This is the rear roof of a palm-sized quadcopter's fuselage. Datum: floor under the rotor pattern's middle; y forward, z up.

It sits on the frame at z 26.6, where the half-width is 14.9 − (y + 18)²/2800 and the tail ends at y −53.4. Frame posts at (±8, −42.5) have recesses 3.2 wide and 0.8 deep, floor z 24.4, with 1.6 holes from below for 1.4 × 4 tapping screws, whose heads seat at z 23.5. At y 11.8 it meets the nose cover, 1.0 thick and 45.9 high there, whose rear edge needs support.

It carries a 10 × 15 × 0.3 film with its top face centred at (0, −6.5, 43.2), tilted 10.8° up toward the nose and lit from below at x ±2.25, y −8.95 and −4.45. A 4.7 mm button passes through at y −29.8.

A battery latch hinged at y −33.5, z 15.2 has its pad at y −53.2 to −51.2, top z 24.7. Stop it after 5.7° of lift, against a 3 N fingertip. We need 200,000 yearly, for 0–40 °C.

A visible roof with bosses and a crisp pad suits ABS, injection moulded with 1.0 mm walls. Everything inside faces down, so the mould pulls straight.

Thick spots under the roof would draw sink marks in it. Pilot holes only as deep as the screws need, to z 28.3, would leave each boss solid, 3.2 mm thick, for almost 4 mm up to the 1.0 mm roof. They run up to z 31.5 instead, which leaves over 1 mm of roof. At the front, where the lip joins the roof, the two are 2 mm thick, so the lip starts only 1 mm behind the shell's edge. The tail rib and its hook are 0.6 mm thick, and the rib 0.7 mm at the roof; at 1.2 mm it would be thicker than the roof itself. The fingertip's 3 N at the hook's end, 2.2 mm down, bends its 0.6 × 2.5 mm root to about 11 MPa, against some 40 MPa for ABS. The bosses' walls stay 1.0 mm thick, as the screws need, and can still draw faint rings in a roof no thicker, as the lip can a faint line. The mould has a fine spark-eroded texture outside the film's recess to hide them. The sides lean 4°, so the texture releases. The nose cover's designer is asked for the same texture, so that the two skins match.

The two tail bosses enter the frame's recesses and take screws from below. No screw holds the front. A lip runs 1.9 mm past the shell's edge and under the nose cover, which holds it down when fitted and keeps the two skins level.

The film lies in a recess 10.2 × 15.2 mm and 0.3 deep, on a raised pad, so its edge is protected. Four 3.2 mm holes under it pass the light. The button's hole is 5.1 mm, 0.2 mm clear all round.

A 0.6 mm rib in the tail ends at z 26.6 above the latch pad. The pad's rear edge, 19.7 mm behind the hinge, rises about 1.9 mm in 5.7° and meets it there, before the latch is overbent. A hook on the rib, down to z 24.4, blocks the pad from moving forward.

The part in build123d (millimetres):

```python
"""Upper shell."""

import math
from functools import cache
from build123d import *

SIDES = (-1, 1)
DRAFT = 0.6  # degrees, on ribs and bosses
PP_WALL = 0.8
ABS_WALL = 1
SPLIT = 26.6  # height of the joint between the frame and the covers
HALF_WIDTH, WIDEST_Y, SIDE_RADIUS = 14.9, -18, 1400  # its sides in plan are arcs
TAIL_CORNER_Y, TAIL_X, TAIL_Y, TAIL_END = -46.8, 8, -52.6, -53.4
NOSE_Y, BEVEL_X, BEVEL_SLOPE = 55.7, 10.8, 0.85
SIDE_LEAN = 4
CROWN_R = 38
BACK = [(-60, 26.7, 7.7, 24.4), (-48, 32, 8.3, 28), (-36, 36.3, 9.0, 29.4), (-24, 39.2, 9.7, 30), (-12, 41.8, 10.3, 30), (0, 44.1, 10.8, 30),
        (12, 45.9, 10.9, 30), (24, 46.9, 11, 32.5), (36, 47, 11.1, 39), (48, 45.9, 11.1, 41), (60, 42.5, 11.1, 38)]  # y, crown height, crease x, foot of the shoulder
CHEEK = [(0, 9.8), (30, 10.2), (60, 10.6), (90, 11.1), (118, 14.4)]  # the nose in side view: angle and radius about (PIVOT_Y, PIVOT_Z)
SEAM_Y = 11.8
SEAM_GAP = 0.2
SLIT_X = 4.3
PANEL_Y = -6.5
PANEL_Z = 43.2
PANEL_TILT = 10.8
PANEL_W = 10
PANEL_L = 15
PANEL_T = 0.3
PAD_RIM = 1
ICON_Y, ICON_PITCH, ICON_D = -6.7, 4.5, 3.2  # the four lit fields
BUTTON_Y = -29.8
BUTTON_D = 4.7
PILOT_D = 1.1
BOSS_D = 3
SHELL_SCREWS, SHELL_SEAT = [(s * 8, -42.5) for s in SIDES], 23.5
SEAT_T = 0.9
PILOT_DEPTH = 7.1  # deeper than the screws need: it cores the bosses, so that the roof doesn't sink
PIVOT_Y = 45.8
PIVOT_Z = 34.2
LATCH_TIP = -53.2


def tan(degrees):
    return math.tan(math.radians(degrees))


def polar(radius, degrees, about=(0, 0)):
    return about[0] + radius * math.cos(math.radians(degrees)), about[1] + radius * math.sin(math.radians(degrees))


def block(x0, x1, y0, y1, z0, z1, draft=0.0):
    """A block with these sizes at z0 that narrows toward z1 by its draft."""
    d = abs(z1 - z0) * tan(draft)
    (x0, x1), (y0, y1) = sorted((x0, x1)), sorted((y0, y1))
    if not draft:
        return Solid.make_box(x1 - x0, y1 - y0, abs(z1 - z0), Plane((x0, y0, min(z0, z1))))
    return Solid.make_loft([Wire.make_polygon([(x0 + e, y0 + e, z), (x1 - e, y0 + e, z), (x1 - e, y1 - e, z), (x0 + e, y1 - e, z)]) for z, e in ((z0, 0), (z1, d))], True)


def post(at, d, z0, z1, draft=0.0):
    """An upright round post, d across at z0, that narrows toward z1 by its draft."""
    plane = Plane((*at, z0), z_dir=(0, 0, z1 - z0))
    if not draft:
        return Solid.make_cylinder(d / 2, abs(z1 - z0), plane)
    return Solid.make_cone(d / 2, d / 2 - abs(z1 - z0) * tan(draft), abs(z1 - z0), plane)


def turned(profile, at=(0, 0)):
    """A profile of (radius, z) corners, revolved about an upright axis."""
    face = Face(Wire.make_polygon([(r, 0, z) for r, z in profile]))
    return Solid.revolve(face, 360, Axis.Z).moved(Location((*at, 0)))


def across(profile, x0, x1):
    """A profile of (y, z) corners, extruded along x."""
    return Solid.extrude(Face(Wire.make_polygon([(x0, y, z) for y, z in profile])), (x1 - x0, 0, 0))


def chain(*runs):
    """A closed wire: each run is two points (a line) or three (an arc)."""
    return Wire([Edge.make_line(*run) if len(run) == 2 else Edge.make_three_point_arc(*run) for run in runs])


def half_width(y):
    return HALF_WIDTH - (y - WIDEST_Y) ** 2 / (2 * SIDE_RADIUS)


def plan(inset, z, front=NOSE_Y + 3):
    """The fuselage's outline from above."""
    corner, tail = TAIL_CORNER_Y + 0.45 * inset, TAIL_Y + 0.93 * inset
    side = lambda s, y: (s * (half_width(y) - inset), y, z)
    end = lambda s: (s * (TAIL_X - 0.35 * inset), tail, z)
    bulge = lambda s: (s * ((side(1, corner)[0] + end(1)[0]) / 2 + 0.3), (corner + tail) / 2 - 0.3, z)
    return chain((side(1, front), side(1, 0), side(1, corner)), (side(1, corner), bulge(1), end(1)), (end(1), (0, TAIL_END + inset, z), end(-1)),
                 (end(-1), bulge(-1), side(-1, corner)), (side(-1, corner), side(-1, 0), side(-1, front)), (side(-1, front), side(1, front)))


def plan_prism(inset, z0, z1, lean):
    """The outline, set in by inset at the joint's height, with walls that lean in toward the top by lean."""
    return Solid.make_loft([plan(inset + (z - SPLIT) * tan(lean), z) for z in (z0, z1)], True)


def back_section(y, top, crease_x, foot_z, wall):
    """Across the back: a crown between two creases, and flat shoulders."""
    crease = Vector(crease_x, y, top - crease_x ** 2 / (2 * CROWN_R))
    down = (Vector(half_width(y) - (foot_z - SPLIT) * tan(SIDE_LEAN), y, foot_z) - crease).normalized()
    crown_out, shoulder_out = Vector(crease_x / CROWN_R, 0, 1).normalized(), Vector(-down.Z, 0, down.X)
    wall *= 1.03  # the back slopes lengthwise
    crease -= (crown_out + shoulder_out) * (wall / (1 + crown_out.dot(shoulder_out)))
    foot = crease + down * ((HALF_WIDTH + 1 - crease.X) / down.X)
    base, left = Vector(foot.X, y, 5), lambda p: Vector(-p.X, p.Y, p.Z)
    return chain((crease, (0, y, top - wall), left(crease)), (left(crease), left(foot)), (left(foot), left(base)), (left(base), base), (base, foot), (foot, crease))


def nose_section(x, inset):
    """The nose in side view."""
    curve = [Vector(x, *polar(r - inset, a, (PIVOT_Y, PIVOT_Z))) for a, r in CHEEK]
    lean = Vector(0, -tan(1), 1)
    foot = curve[0] - lean * 12
    corners = [curve[-1], curve[-1] + Vector(0, -3, 9), (x, -70, curve[-1].Z + 9), (x, -70, foot.Z), foot, curve[0]]
    return Wire([Edge.make_spline(curve, [lean, Vector(0, -1, 0.35)]), *(Edge.make_line(a, b) for a, b in zip(corners, corners[1:]))])


@cache
def upper_body(wall=0.0):
    """The fuselage above the joint; with wall, the room inside it."""
    back = Solid.make_loft([back_section(*row, wall) for row in BACK])
    bevel_x, reach = BEVEL_X - 0.35 * wall, 5
    nose = Solid.make_loft([nose_section(s * (bevel_x + out), wall + out * BEVEL_SLOPE) for s, out in ((-1, reach), (-1, 0), (1, 0), (1, reach))], True)
    return (back & plan_prism(wall, SPLIT - 2 * wall, 50, SIDE_LEAN) & nose).solid()


PANEL_PLACE = Location((0, PANEL_Y, PANEL_Z), (PANEL_TILT, 0, 0))


def upright_rib(x, y0, y1, z0, z1, t=PP_WALL):
    """A lengthwise rib that is t thick at z1 and thickens toward z0."""
    d = abs(z1 - z0) * tan(DRAFT)
    return block(x - t / 2 - d, x + t / 2 + d, y0 - d, y1 + d, z0, z1, DRAFT)


def cover_boss(at, seat):
    """A boss under the roof that meets a post of the frame: the boss and its pilot hole."""
    end = seat + SEAT_T
    return turned([(0, end), (BOSS_D / 2 - 0.2, end), (BOSS_D / 2, end + 0.2), (BOSS_D / 2 + (50 - end) * tan(DRAFT), 50), (0, 50)], at), post(at, PILOT_D, end, end + PILOT_DEPTH)


def crown_z(x, y):
    """Height of the crown, straight between two rows."""
    (y0, z0, *_), (y1, z1, *_) = next(pair for pair in zip(BACK, BACK[1:]) if pair[1][0] >= y)
    return z0 + (z1 - z0) * (y - y0) / (y1 - y0) - x ** 2 / (2 * CROWN_R)


def seam_lip():
    """The lip of the upper shell on which the nose cover's rear edge lies."""
    y0, y1, y2, x = SEAM_Y - SEAM_GAP / 2 - 1, SEAM_Y - SEAM_GAP / 2, SEAM_Y + 1.8, SLIT_X + 2  # a short joint, against sink
    def band(y, high, low):
        at = lambda u, down: (u, y, crown_z(u, y) - down)
        return chain((at(-x, high), at(0, high), at(x, high)), (at(x, high), at(x, low)), (at(x, low), at(0, low), at(-x, low)), (at(-x, low), at(-x, high)))
    under = ABS_WALL + 0.05
    return [Solid.make_loft([band(y, 0.5, under + ABS_WALL) for y in (y0, y1)], True), Solid.make_loft([band(y, under, under + ABS_WALL) for y in (y1, y2)], True)]


ICONS = [(sx * ICON_PITCH / 2, ICON_Y + sy * ICON_PITCH / 2) for sx in SIDES for sy in SIDES]

hook, low = LATCH_TIP + 3.5, SHELL_SEAT + SEAT_T  # a hooked rib in the tail stops the latch's pad, upward and forward
with BuildPart() as inside:
    add([cover_boss(at, SHELL_SEAT)[0] for at in SHELL_SCREWS])
    add(upright_rib(0, -60, hook + 2.5, 40, SPLIT, 0.6))  # thinner than the roof, against sink
    add(upper_body(ABS_WALL / 2), mode=Mode.INTERSECT)
    add(block(-20, 20, -60, -46, 20, SPLIT), mode=Mode.SUBTRACT)
    add([cover_boss(at, SHELL_SEAT)[0] & block(-20, 20, -60, 0, 20, SPLIT) for at in SHELL_SCREWS])
    add(across([(hook, SPLIT), (hook + 1.2, low), (hook + 2.4, low), (hook + 2.5, SPLIT)], -0.3, 0.3))
with BuildPart() as shell:  # its outside has a fine spark-eroded texture, except in the film's recess
    add(upper_body())
    add(upper_body(ABS_WALL), mode=Mode.SUBTRACT)
    add(block(-20, 20, SEAM_Y - SEAM_GAP / 2, 70, 20, 50), mode=Mode.SUBTRACT)
    add(seam_lip())
    add(inside.part)
    add([cover_boss(at, SHELL_SEAT)[1] for at in SHELL_SCREWS], mode=Mode.SUBTRACT)
    face = Plane(PANEL_PLACE)
    with BuildSketch(face.offset(-1.2)):  # the panel's pad
        RectangleRounded(PANEL_W + 2 * PAD_RIM + 0.6, PANEL_L + 2 * PAD_RIM + 0.6, 1.4)
    extrude(amount=1.2, taper=14)
    with BuildSketch(face.offset(-PANEL_T)):
        RectangleRounded(PANEL_W + 0.2, PANEL_L + 0.2, 0.6)
    extrude(amount=1, taper=-14, mode=Mode.SUBTRACT)
    add([post(at, ICON_D, 40, 46) for at in ICONS], mode=Mode.SUBTRACT)  # light passes here
    add(post((0, BUTTON_Y), BUTTON_D + 0.4, 33, 42), mode=Mode.SUBTRACT)

result = shell.part
```
